A robot's wheel hangs on a fixed axle that must not turn or slip out. The axle lies in a bored block, and this piece presses it down. We build 600 a year.
- The axle is 17 mm thick, with a flat 6.5 mm above its centre line. The flat ends in a 30° ramp, 2 mm high, that finishes at the block's outer face.
- The block is 40 mm along the axle and 44 mm across. Its top is 1 mm below the flat.
- Four M6 screws come up through the block, 24 mm apart along the axle and 30 mm across, and end 12.5 mm above the flat. Each is tightened to 5 N m.
- When a wheel is changed, the axle slides in endwise while this piece lies loose on the block.
- There is 21 mm of free height above the flat.
- The motor's torque on the axle peaks at 10 N m.

Tightened to 5 N m, each M6 screw pulls with about 4.2 kN, so the piece is a short beam loaded with 16.7 kN in its middle. At 15 mm thick it sees roughly 70 MPa in bending, which 6061-T6 aluminium carries with ease. The same thickness holds the screws' full 12.5 mm of thread, about twice their diameter. The flat is 10.9 mm wide, so the axle would need some 91 N m to tilt the cap.

The underside is flat, with a 30° ramp 2 mm high at each end. When the cap lies loose it sits 1 mm too low for the axle, and the ramp lets the axle's end lift it. Once the axle is home, its own ramp meets the cap's and stops it. With a ramp at both ends the cap fits either way round. It is sawn from flat bar, and ramps and threads are milled in one set-up.

The part in CadQuery (millimetres):

```python
"""Axle cap. Four screws draw it down from under the block, with 5 N m each. The axle lifts the loose cap by its ramp, and stops against it."""

import math
import cadquery as cq

BLOCK_L = 40
BLOCK_W = 44
BLOCK_HOLES = (24, 30)
CLAMP_T = 15
RAMP_H, RAMP_ANGLE = 2, 30  # on the cap's ends, and where the axle's flat runs out
RAMP_L = RAMP_H / math.tan(math.radians(RAMP_ANGLE))

end = BLOCK_L / 2
cap = (
    cq.Workplane("XZ")
    .polyline([(end - RAMP_L, 0), (end, RAMP_H), (end, CLAMP_T), (-end, CLAMP_T), (-end, RAMP_H), (RAMP_L - end, 0)])
    .close()
    .extrude(BLOCK_W / 2, both=True)
)
holes = (
    cq.Workplane("XY")
    .rarray(*BLOCK_HOLES, 2, 2)
    .circle(6 / 2)  # M6
    .extrude(CLAMP_T)
)

result = cap.cut(holes)
```
